- Back of a hand-held remote, under the fingers of both hands. It anchors the edge keys that hold the remote together.
- Datum: midway between the two thumb sticks (at x = ±36), y towards the top edge.
- Eight keys, 2 mm thick, are pushed in square to the edge at (±21.2, 31), (±63, 0), (±56, 18.3) and (±50.3, -53.3). The last four stand 38° above and 77° below the x axis.
- Each key needs a slot 4.5 mm deep. Its sprung barb rises 0.5 mm, 13 mm behind the slot's end.
- A battery box, 24 mm wide, passes through from y = -34 to 26.1. Four ledges on its sides, at y = ±20 and out to x = ±13.7, carry the plate.
- Room: 150 x 100 mm overall. 50,000 a year.
- It must feel stiff in the hand.

Everything here enters from the edge or passes straight through, so a routed plate does the whole job. I take 2 mm FR4, stiff enough for the hand at that thickness.

The outline is 126 mm wide, with round shoulders of 33 mm radius and two grips that run down to the lowest keys. The key slots are 2.25 mm wide, an eighth over nominal, because laminate may come a tenth thick. Their corners are cleared and their mouths flared. An eye of 1.4 x 3 mm behind each takes the barb.

The box's opening is 24.6 mm wide, so the ledges, which reach 27.4 mm across, catch the plate. The box reaches below the plate's lower edge between the grips, so the opening runs out there. That leaves a bridge of only 4.6 mm at the top between the two halves. It is the weak spot until the keys tie the plate to the rest of the remote.

CAD program (CadQuery, mm):

```python
"""Rear plate."""

import math
import cadquery as cq

ROUTER_R = 0.5
LAP_PLAY = 1 / 8  # of a plate's thickness, as laminate comes up to a tenth over size
LAP_FLARE, LAP_FLARE_ANGLE = 0.6, 30  # lead-in at a slot's mouth
FINGER_L = 13
BARB_EYE = 1.4
PLATE = 2
SHOULDER_AT, SHOULDER_R = (30, -2), 33
FLANK_Y, GRIP_OUTER, GRIP_INNER, GRIP_BELLY, CROTCH, CHIN_Y = -12, (56.2, -48.5), (44, -51.6), (35, -42), (27, -27.5), -29.8
TOP_KEY_X, GRIP_KEY_AT, GRIP_KEY_ANGLE, CORNER_KEY_ANGLE = 21.2, (50.3, -53.3), -77, 38
SPACER_LAP = 4.5
BOX_HALF = 12
BOX_TOP = 26.1


def polar(radius, angle, centre=(0, 0)):
    return (centre[0] + radius * math.cos(math.radians(angle)), centre[1] + radius * math.sin(math.radians(angle)))


RELIEF = polar(ROUTER_R - 0.02, 20)  # from a square inside corner to the centre of the cut that clears it


def slot_width(sheet):
    return sheet * (1 + LAP_PLAY)


def lap_slot(sheet, depth):
    """Half of a cross-lap joint: a flat stop at the origin, its corners cleared, and a flared mouth at x = depth."""
    half = slot_width(sheet) / 2
    flank = [(0, half), (depth - LAP_FLARE, half), polar(3 * LAP_FLARE, LAP_FLARE_ANGLE, (depth - LAP_FLARE, half))]
    return (
        cq.Workplane("XY")
        .polyline([(x, -y) for x, y in flank] + flank[::-1])
        .close()
        .extrude(PLATE)
        .pushPoints([(RELIEF[0], side * (half - RELIEF[1])) for side in (-1, 1)])
        .circle(ROUTER_R)
        .extrude(PLATE)
    )


def catch_eye(start, length, sheet):
    """The hole in a plate for a hook or barb of that sheet, from start behind the stop of its slot."""
    return (
        cq.Workplane("XY")
        .center(-start - length / 2, 0)
        .rect(length, sheet + 2 * ROUTER_R)
        .extrude(PLATE)
        .edges("|Z")
        .fillet(ROUTER_R)
    )


def remote_half():
    """The blank to the right of the middle."""
    top, side = SHOULDER_AT[1] + SHOULDER_R, SHOULDER_AT[0] + SHOULDER_R
    # the chin's arc is level at the middle
    rise = CROTCH[1] - CHIN_Y
    chin_r = (CROTCH[0] ** 2 + rise**2) / (2 * rise)
    chin_mid = polar(chin_r, math.degrees(math.atan2(rise, CROTCH[0])) - 90, (0, CHIN_Y + chin_r))
    return (
        cq.Workplane("XY")
        .moveTo(0, top)
        .lineTo(SHOULDER_AT[0], top)
        .threePointArc(polar(SHOULDER_R, 45, SHOULDER_AT), (side, SHOULDER_AT[1]))
        .lineTo(side, FLANK_Y)
        .tangentArcPoint(GRIP_OUTER, relative=False)
        .tangentArcPoint(GRIP_INNER, relative=False)
        .threePointArc(GRIP_BELLY, CROTCH)
        .threePointArc(chin_mid, (0, CHIN_Y))
        .close()
        .extrude(PLATE)
        .edges(cq.selectors.NearestToPointSelector((*CROTCH, PLATE / 2)))
        .fillet(0.6)
    )


UPPER_KEYS = [((TOP_KEY_X, SHOULDER_AT[1] + SHOULDER_R), 90), ((SHOULDER_AT[0] + SHOULDER_R, 0), 0)]
GRIP_KEYS = [(GRIP_KEY_AT, GRIP_KEY_ANGLE)]
CORNER_KEYS = [(polar(SHOULDER_R, CORNER_KEY_ANGLE, SHOULDER_AT), CORNER_KEY_ANGLE)]

key = lap_slot(PLATE, SPACER_LAP).union(catch_eye(FINGER_L, BARB_EYE, PLATE)).translate((-SPACER_LAP, 0, 0))

plate = remote_half()
for at, angle in UPPER_KEYS + GRIP_KEYS + CORNER_KEYS:
    plate = plate.cut(key.rotate((0, 0, 0), (0, 0, 1), angle).translate((*at, 0)))
plate = plate.mirror("YZ", union=True)

# the battery box passes
box_pass = (
    cq.Workplane("XY")
    .center(0, BOX_TOP + 0.3 - 70 / 2)
    .rect(2 * BOX_HALF + 0.6, 70)
    .extrude(PLATE)
    .edges("|Z")
    .fillet(0.8)
)

result = plate.cut(box_pass)
```
